This is the movable track of a peristaltic pump; it must swing away so that the tube can be changed. From the pump shaft's axis, six rollers of 8 mm circle anticlockwise, seen from above, at a radius of 11.9 mm, squeezing a tube of 3 mm (1 mm bore) to 1.6 mm. The part swings on a 4 mm dowel at (−12,21.5). A cam at (27.5,−17.5) holds it at x = 21, and lets it go 3.7 mm to the right. An opening spring, 4 mm across, 11 mm long and with a force of 4 N, starts from a rib at (27,−7) and pushes toward +y. A flange of 17.2 mm radius turns beside it. The pocket reaches to x = 34.5 and y = 27, and is 11.5 mm high. Rollers push with about 10 N each. Ten pumps a year.

The track's radius follows from the rollers: 11.9 + 4 + 1.6 = 17.5 mm, which also clears the flange by 0.3 mm. Rollers come every 60°, so the round part spans 80° and one roller always closes the tube. The tail's straight inner face leads the rollers in gently, and a straight flank at the other end of the round part lets them out.

I mill it from 6061, with track, tail and pivot bore in one set-up, so they agree. Anodising protects the track and the cam's contact. At 11 mm high it fits the pocket with 0.5 mm to spare.

The tail runs down to the cam, 39 mm below the pivot. When the cam gives 3.7 mm, the shoe swings 5.4°. The track's end nearest the pivot moves least, about 1.5 mm, and the gap there grows to 3.1 mm, just over the tube.

Two rollers and the spring load the cam with about 15 N. Where the tail is 3.4 mm thick, that makes some 10 MPa. A lug holds the spring in a pocket 4.4 mm wide and 8 mm deep.

The part in FreeCAD (millimetres):

```python
"""Pump shoe. The track, which swings clear of the tube when the cam lets go of its tail."""

import math
import FreeCAD as App
import Part
from FreeCAD import Vector

UP = Vector(0, 0, 1)
REAR = Vector(0, 1, 0)
LEAD_IN = 0.4
PUMP_TRACK = 17.5
SHOE_PIVOT, SHOE_R, SHOE_TAIL, SHOE_ARC, SHOE_LEAD, SHOE_H = Vector(-12, 21.5, 0), 23, (21, -22.5), 80, 25, 11
PIVOT_D = 4
CAM_AT = (27.5, -17.5)
CAM_D = 9.2
CAM_OVER = 0.3  # the eccentric goes this far past dead centre, and the shoe then holds it against the rib
SHOE_LUG, SPRING_RIB = (30.5, -4, 6), (24.6, CAM_AT[1] + CAM_D / 2 + CAM_OVER, -7)  # its x, and from y to y; the rib stops the cam
RETURN_X = 27
RETURN_D = 4
RETURN_L = 11
FILLET_R = 2.2


def ream(d, depth, place):
    """A hole down from place, with a lead-in at its mouth."""
    hole = Part.makeCylinder(d / 2, depth, place - UP * depth)
    mouth = Part.makeCone(d / 2, d / 2 + LEAD_IN, LEAD_IN, place - UP * LEAD_IN)
    return hole.fuse(mouth)


def polar(radius, degrees):
    return Vector(radius * math.cos(math.radians(degrees)), radius * math.sin(math.radians(degrees)), 0)


pivot, (tail, tip), (lug, near, far) = math.degrees(math.atan2(SHOE_PIVOT.y, SHOE_PIVOT.x)), SHOE_TAIL, SHOE_LUG

track = Part.Arc(polar(PUMP_TRACK, 0), polar(PUMP_TRACK, SHOE_ARC / 2), polar(PUMP_TRACK, SHOE_ARC)).toShape()
lead_in = polar(PUMP_TRACK / math.cos(math.radians(SHOE_LEAD)), SHOE_ARC + SHOE_LEAD)
head = Part.makePolygon([polar(PUMP_TRACK, SHOE_ARC), lead_in, polar(PUMP_TRACK + 3, pivot), polar(SHOE_R, pivot)])
back = Part.Arc(polar(SHOE_R, pivot), polar(SHOE_R, 90), polar(SHOE_R, 55)).toShape()

# The corner between lug and tail is rounded
centre = Vector(tail + FILLET_R, near - FILLET_R, 0)
round_start = Vector(tail + FILLET_R, near, 0)
round_end = Vector(tail, near - FILLET_R, 0)
lug_side = Part.makePolygon([polar(SHOE_R, 55), Vector(lug, far, 0), Vector(lug, near, 0), round_start])
corner = Part.Arc(round_start, centre + polar(FILLET_R, 135), round_end).toShape()
tail_side = Part.makePolygon([round_end, Vector(tail, tip, 0), Vector(PUMP_TRACK + 0.5, tip, 0), polar(PUMP_TRACK, 0)])

outline = Part.Wire([track] + head.Edges + [back] + lug_side.Edges + [corner] + tail_side.Edges)
shoe = Part.Face(outline).extrude(UP * SHOE_H)
shoe = shoe.fuse(Part.makeCylinder(PIVOT_D + 0.2, SHOE_H, SHOE_PIVOT)).removeSplitter()

shoe = shoe.cut(ream(PIVOT_D + 0.1, SHOE_H, SHOE_PIVOT + UP * SHOE_H))
return_hole = Part.makeCylinder(
    (RETURN_D + 0.4) / 2, SPRING_RIB[2] + RETURN_L - near, Vector(RETURN_X, near, SHOE_H / 2), REAR
)
shoe = shoe.cut(return_hole).removeSplitter()

result = shoe
Part.show(result)
```
